Two batteries of 21.5 kg each stand side by side in a tug. We need one piece across their tops that holds both down and carries the battery connector. Fitters remove it by hand to lift the batteries out.

Datum: the midpoint between the batteries, at the level of their tops; y runs along them. The gap between them is 7 mm. M6 rods come up through it at y ±100. Folding handles sit in recesses that begin at y ±131 and must stay free. The deck lid is 54 above.

The connector is 37 wide, 81 long and 16 high, centred on the datum. It has 3.6 mm screw holes at x ±9.5, y 20, and its cables leave along y. Shield its sides from knocks when a battery is swung out.

Allow for the batteries jumping with 1 g over a floor joint. 120 tugs a year, indoors.

At 1 g both batteries push up with 43 × 9.81 = 422 N, spread along the piece and held at the two rods. That gives about 8 N m between them. A flat strip 70 by 4 would see 42 MPa. With its edges folded up to 22 mm it sees 8 MPa, and it stays straight when the nuts are tightened.

The folds have a second use. The connector lies between them, and they stand 2 mm above it, so a swinging battery hits steel first. The cables leave it along y, rise before they reach the wing nuts and cross above the folds.

The channel is 70 wide and, inside its bends, rests about 23 mm on each battery. It is 250 long and ends 6 mm short of the handle recesses. Two 6.6 holes drop over the rods, where wing nuts need no tool. Two M3 threads take the connector's screws. It is 4 mm S235, cut by laser, folded and powder-coated.

CAD program (FreeCAD, mm):

```python
"""Battery strap."""

import FreeCAD as App
import Part
from FreeCAD import Vector

STRAP, TIE_Y, PLUG_SCREWS = (70, 250, 4), 100, ((-9.5, 20), (9.5, 20))  # the plug's battery half is screwed down
CLEAR = {3: 3.4, 4: 4.5, 5: 5.5, 6: 6.6, 8: 9, 10: 11, 12: 13.5}  # clearance holes
SIDES = (1, -1)  # toward the two ends, along y


def rod(d, start, way, length):
    return Part.makeCylinder(d / 2, length, Vector(*start), Vector(*way))


def block(width, length, height, z, radius):
    """A box centred on x and y, with its two long bottom edges rounded."""
    box = Part.makeBox(width, length, height, Vector(-width / 2, -length / 2, z))
    edges = [e for e in box.Edges
             if abs(e.CenterOfMass.z - z) < 1e-6 and abs(e.CenterOfMass.y) < 1e-6]
    return box.makeFillet(radius, edges)


wide, long, t = STRAP
# bent square from sheet, with an inside radius of t
strap = block(wide, long, 22, 0, 2 * t).cut(block(wide - 2 * t, long, 22, t, t))
holes = [rod(CLEAR[6], (0, s * TIE_Y, 0), (0, 0, 1), t) for s in SIDES]
holes += [rod(3, (x, y, 0), (0, 0, 1), t) for x, y in PLUG_SCREWS]
strap = strap.cut(holes)

result = strap
Part.show(result)
```
